- Holds one end of a long rail cover above the channel that carries the rail. The cover has no other support.
- Datum: centre line and the channel's floor.
- Channel end: M4 screw ports at x = ±45.5, height 17.5.
- Cover end: 122 wide, top at height 40, M4 ports at x = ±57, height 35.5. It weighs about 0.5 kg.
- The machine's deck is at height 8.
- A moving table passes over the plate with its underside at height 43.
- In full view at the front. Oil drips on it and it is wiped daily.
- 600 a year, two to a machine.

A flat plate can carry the cover because both profiles end in the same plane and already have screw ports. Four 4.5 holes join them, and the cover needs no brackets inside where the carriage runs.

I laser-cut it from 1.52 mm 304 stainless, tumbled and passivated. Its edges get wiped every day, and there is no coating to chip round the screws.

It is 122 wide and 31.7 high. The top is level with the cover at 40, which leaves 3 under the table. The bottom stops 0.3 above the deck. The upper holes are 4 from the side edges, leaving 1.75 of metal. That is thin, but each plate carries only about 2.6 N of cover, in its own plane.

The model, in CadQuery:

```python
"""Y end plate. Carries the cover over the bed. Drawn in x and height above the bed's floor."""

import cadquery as cq

SIDES = (-1, 1)
CLEAR = {3: 3.4, 4: 4.5, 5: 5.5, 6: 6.6, 8: 9}
SHEET = 1.52
DECK_Z = 125
CROSS_TOP = 107
SEAM = 0.3
FLOOR_T = 10
PORT_U, PORT_W = 45.5, 17.5
Y_FLOOR = CROSS_TOP + FLOOR_T
Y_COVER_W = 122
Y_COVER_TOP = 40
Y_COVER_PORT = (57, 35.5)
Y_PLATE_HOLES = [(k * u, w) for k in SIDES for u, w in ((PORT_U, PORT_W), Y_COVER_PORT)]

bottom = DECK_Z - Y_FLOOR + SEAM
plate = (
    cq.Workplane("XY")
    .center(0, (bottom + Y_COVER_TOP) / 2)
    .rect(Y_COVER_W, Y_COVER_TOP - bottom)
    .extrude(SHEET)
    .edges("|Z")
    .fillet(1.5)
)
holes = cq.Workplane("XY").pushPoints(Y_PLATE_HOLES).circle(CLEAR[4] / 2).extrude(SHEET)

result = plate.cut(holes)
```
